Bearing carrier between a submerged motor and the oil chamber above it.
- Datum: the middle plane of the part, on the vertical shaft axis.
- Motor can below and oil housing above: both have 106 mm bores, at least 11 mm deep, and 114 mm outsides. Their end faces stand 6 mm apart.
- Each joint is sealed by an O-ring of 2.5 mm cord.
- Ball bearing 6202, 15 × 35 × 11 mm, enters from the motor side, with its upper face 3 mm above the datum. It locates the shaft both ways.
- Shaft seal 15 × 26 × 7 mm, on the oil side.
- While the shaft is pressed in, a sleeve from above must reach the bearing's inner ring, 21.4 mm across.
- One 2 mm dowel at radius 55.2 mm clocks both neighbours.
- Thrust: the propeller pulls the shaft up with some tens of newtons; the rotor's weight acts down.
- 400 a year.

Running thrust is upward, so the bearing should push against solid metal and leave only the rotor's weight to a clip. I bore the 35.01 mm seat from below, 16 mm deep, up to a floor at +3 mm. A groove of 37 × 1.6 mm under the bearing takes a standard circlip.

Above the floor, past a relief 1 mm deep, the bore narrows to 22 mm, just enough for the pressing sleeve to reach the inner ring. The seal's 26 mm seat opens from the oil side, and a thin lip parts it from the bearing.

The body is a 45 mm hub and an outer rim on a 6 mm web, cast in 316 so that the hollows need no turning. Both spigots are turned to 105.94 mm. Their grooves, 102 mm across the floor, leave 2 mm for the 2.5 mm cord: 20 % squeeze. A 6 mm collar, 114 mm across, sets the distance between can and housing, and the dowel hole goes right through it.

The model, in OpenSCAD:

```openscad
// Upper shield.

$fn = 144;

eps = 0.01;
LEAD = 0.5;
MOTOR_D = 114;
MOTOR_BORE = 106;
SPIGOT_L = 10;
FIT = 0.06;
SHIELD_T = 6;
SHIELD_RING_D = 95;
SHIELD_HUB_D = 45;
SHIELD_H = SHIELD_T / 2 + SPIGOT_L;
WEB_FILLET = 3;
GROOVE_D = 102;
GROOVE_W = 3.4;
GROOVE_Z = 7.5;
BEARING_W = 11;
SEAT_D = 35.01;
UPPER_SEAT_DEPTH = 16;
CIRCLIP_T = 1.5;
CIRCLIP_GROOVE_D = 37;
CIRCLIP_GROOVE_W = 1.6;
BEARING_RELIEF_D = 29;
LIP_SEAL_D = 26;
LIP_SEAL_W = 7;
SHIELD_BORE = 22;
PIN_R = 55.2;
PIN_ANGLE = 45;
PIN_SEAT = 2;
UPPER_BEARING_Z = UPPER_SEAT_DEPTH - SHIELD_H - BEARING_W;

// Both spigots with their O-ring grooves, and the flange between them.
module spigots() {
    spigot = (MOTOR_BORE - FIT) / 2;
    half = [
        [0, SHIELD_H],
        [spigot - LEAD, SHIELD_H],
        [spigot, SHIELD_H - LEAD],
        [spigot, GROOVE_Z + GROOVE_W / 2],
        [GROOVE_D / 2, GROOVE_Z + GROOVE_W / 2],
        [GROOVE_D / 2, GROOVE_Z - GROOVE_W / 2],
        [spigot, GROOVE_Z - GROOVE_W / 2],
        [spigot, SHIELD_T / 2],
        [MOTOR_D / 2, SHIELD_T / 2]
    ];
    polygon(concat(half, [for (i = [len(half) - 1 : -1 : 0]) [half[i][0], -half[i][1]]]));
}

// The hollow between hub and rim, down to the web.
module hollow() {
    translate([SHIELD_HUB_D / 2, SHIELD_T / 2])
        offset(r = WEB_FILLET, $fn = 32)
            offset(delta = -WEB_FILLET)
                square([(SHIELD_RING_D - SHIELD_HUB_D) / 2, 2 * SHIELD_H]);
}

// The seat of a 6202, open at the top, and the bore beyond it.
module bearing_seat(seat_depth) {
    seat = SEAT_D / 2;
    floor_z = SHIELD_H - seat_depth;
    polygon([
        [0, SHIELD_H + eps],
        [seat + LEAD, SHIELD_H + eps],
        [seat + LEAD, SHIELD_H],
        [seat, SHIELD_H - LEAD],
        [seat, floor_z],
        [BEARING_RELIEF_D / 2, floor_z],
        [BEARING_RELIEF_D / 2, floor_z - 1],
        [SHIELD_BORE / 2, floor_z - 1],
        [SHIELD_BORE / 2, -SHIELD_H - eps],
        [0, -SHIELD_H - eps]
    ]);
}

module lip_seal_seat() {
    polygon([
        [0, SHIELD_H - LIP_SEAL_W - LEAD],
        [LIP_SEAL_D / 2, SHIELD_H - LIP_SEAL_W - LEAD],
        [LIP_SEAL_D / 2, SHIELD_H - LEAD],
        [LIP_SEAL_D / 2 + LEAD, SHIELD_H],
        [LIP_SEAL_D / 2 + LEAD, SHIELD_H + eps],
        [0, SHIELD_H + eps]
    ]);
}

module section() {
    difference() {
        spigots();
        hollow();
        mirror([0, 1]) hollow();
        mirror([0, 1]) bearing_seat(UPPER_SEAT_DEPTH);
        translate([0, UPPER_BEARING_Z - CIRCLIP_T])
            square([CIRCLIP_GROOVE_D / 2, CIRCLIP_GROOVE_W]);
        lip_seal_seat();
    }
}

difference() {
    rotate_extrude() section();
    rotate(PIN_ANGLE)
        translate([PIN_R, 0, 0])
            cylinder(d = PIN_SEAT, h = SHIELD_T + 2 * eps, center = true, $fn = 48);
}
```
